The head of a 1.2 m robot is a closed shell in two halves, and this is the front one, smooth and glossy with nothing fastened through it in view. Heights are from the ground and y runs backward. The halves meet at y = -10, where the head is 140 mm wide at 1,100 mm and its top is at 1,172.

Two standoffs come forward from the neck post on the centreline, at heights 1,045 and 1,085. They end at y = -58 with M4 studs 8 mm long. A 2 mm metal rib stands just ahead of the seam, reaching 66 mm to each side at 1,085 and up to 1,168.8. The neck's collar ends at 1,012 and needs a hole of 44.5 mm radius about y = -10. Expect knocks when the robot falls. Yearly need: 200.

A glossy face with double curvature and no visible screws points to a moulded shell. I use ABS, which takes paint well, with a 2 mm wall; the metal rib behind it backs temples and crown in a fall.

The mould parts at the seam, so everything must draw forward or back. The walls lean 1.5 degrees from the seam, and the neck hole is half a hole, open at the seam. Its sides flare 4 mm in 12 toward the bottom, which keeps the hole's edge blunt.

Two bosses run back from the front wall to y = -58 and meet the standoffs. They are 8.5 mm across with a 5 mm hole for melted-in M4 inserts. Each is about 30 mm long, so it tapers by 0.6 degrees a side to come off the core. Where bosses meet the wall the radius is only 0.6 mm, so that it adds little plastic there. That alone does not save the gloss surface: with the taper, a boss's own wall is 2.3 mm thick at its foot, and only about 1.2 mm, 60% of the shell's 2 mm, would keep sink marks away. The insert has only 1.75 mm round it as it is, so the bosses can't be thinned that far. I therefore have the mark in front of each, a spot about 10 mm wide, filled with a two-part filler for plastics and sanded flat. Primer then covers the whole face before the gloss paint goes on, as bare filler would show through it as a dull spot. At 200 faces a year that makes 400 spots to fill by hand.

The model, in CadQuery:

```python
"""Face."""

import math
import cadquery as cq

SHOULDER_Y = -10
SPACER_L = 40  # length of the hexagon, the height that it gives
NECK_TOP, NECK_HOLE, NECK_FLARE = 1012, 44.5, (4, 12)  # the collar ends inside the head, in a hole of this radius, whose sides flare 4 in 12 to blunt its edge
HEAD = [(987, 30, -70, 10, 2.2), (998, 43, -79, 30, 2.2), (1018, 55, -86, 46, 2.3), (1060, 66, -92, 62, 2.4), (1100, 70, -93, 68, 2.4), (1130, 67, -88, 65, 2.4),
        (1150, 57, -76, 54, 2.4), (1163, 41, -58, 36, 2.3), (1169, 24, -38, 16, 2.1), (1172, 6, -17, -5, 2)]
SHELL, SEAM, SEAM_GAP = 2, SHOULDER_Y, 0.3
LEAN, PIN_LEAN = [math.tan(math.radians(angle)) for angle in (1.5, 0.6)]  # draft of moulded walls and bosses
ROOT = 0.6
LAND = 1.5
INSERT_BOSS, BOSS_REACH = (5, 8.5, 9), 50  # for an M4 insert: hole, outside, straight length; every boss meets its wall within this length
NECK_POST = (22, 12, 1094)
HEAD_SCREWS = (1045, 1085)
HEAD_RIB = 2
HEAD_SEAT = NECK_POST[1] / 2 + HEAD_RIB
FACE_BOSS = HEAD_SEAT + SPACER_L - SEAM


def section(z, half, front, n, seam):
    """The outline of the front half at height z, from the seam forward. n: 2 an ellipse, 3 full, 6 nearly square. It leans in from the seam by the draft."""
    deep = front - seam
    lean = min(LEAN * abs(deep), 0.6 * half)
    fine = []
    for k in range(401):
        t = k * math.pi / 400
        r = abs(math.sin(t)) ** (2 / n) if 0 < k < 400 else 0
        x = (half - lean * r) * math.copysign(abs(math.cos(t)) ** (2 / n), math.cos(t))
        fine.append(cq.Vector(x, seam + deep * r, z))
    run = [0]
    for a, b in zip(fine, fine[1:]):
        run.append(run[-1] + (b - a).Length)
    points = [fine[0]]
    for k in range(1, 12):
        s = run[-1] * k / 12
        i = max(j for j in range(400) if run[j] <= s)
        points.append(fine[i] + (fine[i + 1] - fine[i]) * ((s - run[i]) / (run[i + 1] - run[i])))
    points.append(fine[-1])
    ways = [cq.Vector(-lean, way * deep, 0).normalized() * (run[-1] / 12) for way in (1, -1)]
    curve = cq.Edge.makeSpline(points, tangents=ways, parameters=list(range(13)), scale=False)
    return cq.Wire.assembleEdges([curve, cq.Edge.makeLine(fine[-1], fine[0])])


def even(rows):
    """Rows at even steps, on curves that pass through the given ones and never overshoot them: a loft through uneven sections bulges."""
    steps = [math.hypot(b[0] - a[0], max(abs(v - u) for u, v in zip(a[1:4], b[1:4]))) for a, b in zip(rows, rows[1:])]
    rates = [[(v - u) / h for u, v in zip(a, b)] for a, b, h in zip(rows, rows[1:], steps)]
    slopes = [rates[0], *([2 * p * q / (p + q) if p * q > 0 else 0 for p, q in zip(a, b)] for a, b in zip(rates, rates[1:])), rates[-1]]
    out, count = [], min(max(round(sum(steps) / 15), 20), 40)
    for i in range(count):
        s, k = i * sum(steps) / (count - 1), 0
        while k < len(steps) - 1 and s > steps[k]:
            s, k = s - steps[k], k + 1
        t, h = s / steps[k], steps[k]
        out.append([(1 + 2 * t) * (1 - t) ** 2 * a + t * (1 - t) ** 2 * h * p + t * t * (3 - 2 * t) * b + t * t * (t - 1) * h * q
                    for a, b, p, q in zip(rows[k], rows[k + 1], slopes[k], slopes[k + 1])])
    return out


def inset(rows, wall):
    """The rows of the room inside a wall."""
    out = []
    for k, (z, half, front, back, n) in enumerate(rows):
        a, b = rows[max(k - 1, 0)], rows[min(k + 1, len(rows) - 1)]
        rise = b[0] - a[0]
        lean = (2 * math.atan2(a[1] - b[1], rise) + math.atan2(b[2] - a[2], rise) + math.atan2(a[3] - b[3], rise)) / 4
        move = wall * math.cos(lean)
        out.append((z - wall * math.sin(lean), half - move, front + move, back - move, n))
    return out


def skin(rows, seam):
    """A smooth upright solid through the front halves of rows (z, half width, front, back, fullness)."""
    wires = [section(z, half, front, n, seam) for z, half, front, back, n in even(rows)]
    return cq.Workplane(obj=cq.Solid.makeLoft(wires))


def boss(z):
    """A cored screw boss, which runs forward up to the wall."""
    hole, d, straight = INSERT_BOSS
    return (
        cq.Workplane("XY", origin=(0, -FACE_BOSS, z))
        .polyline([
            (d / 2, 0),
            (d / 2 + BOSS_REACH * PIN_LEAN, -BOSS_REACH),
            (hole / 2 - (BOSS_REACH - straight) * PIN_LEAN, -BOSS_REACH),
            (hole / 2, -straight),
            (hole / 2, 0),
        ])
        .close()
        .revolve(360, (0, 0), (0, 1))
    )


def roots(part):
    """The edges at which bosses meet a shell's wall."""
    wall = max(part.faces("%BSPLINE").vals(), key=lambda face: face.Area())
    return [edge for wire in wall.innerWires() for edge in wire.Edges()]


seam = SEAM - SEAM_GAP / 2
outside = skin(HEAD, seam)

inside = skin(inset(HEAD, SHELL), seam + 1)
for z in HEAD_SCREWS:
    inside = inside.cut(boss(z))  # the sink mark in front of each is filled and sanded flat before painting
inside = inside.newObject(roots(inside)).fillet(ROOT)

# Opens the shell at its lowest row, and leaves a blunt edge there.
z, half, front, back, n = HEAD[0]
opening = cq.Solid.extrudeLinear(
    section(z - 30, half - LAND, front + LAND, n, seam + 0.5), [], cq.Vector(0, 0, 30 + 2 * SHELL)
)
inside = inside.union(cq.Workplane(obj=opening))

neck = (
    cq.Workplane("XY", origin=(0, SEAM, NECK_TOP + 1))
    .ellipse(NECK_HOLE, NECK_HOLE)
    .workplane(offset=-NECK_FLARE[1])
    .ellipse(NECK_HOLE + NECK_FLARE[0], NECK_HOLE)
    .workplane(offset=NECK_FLARE[1] - 55)
    .ellipse(NECK_HOLE + NECK_FLARE[0], NECK_HOLE)
    .loft(ruled=True)
)
inside = inside.union(neck)

result = outside.cut(inside)
```
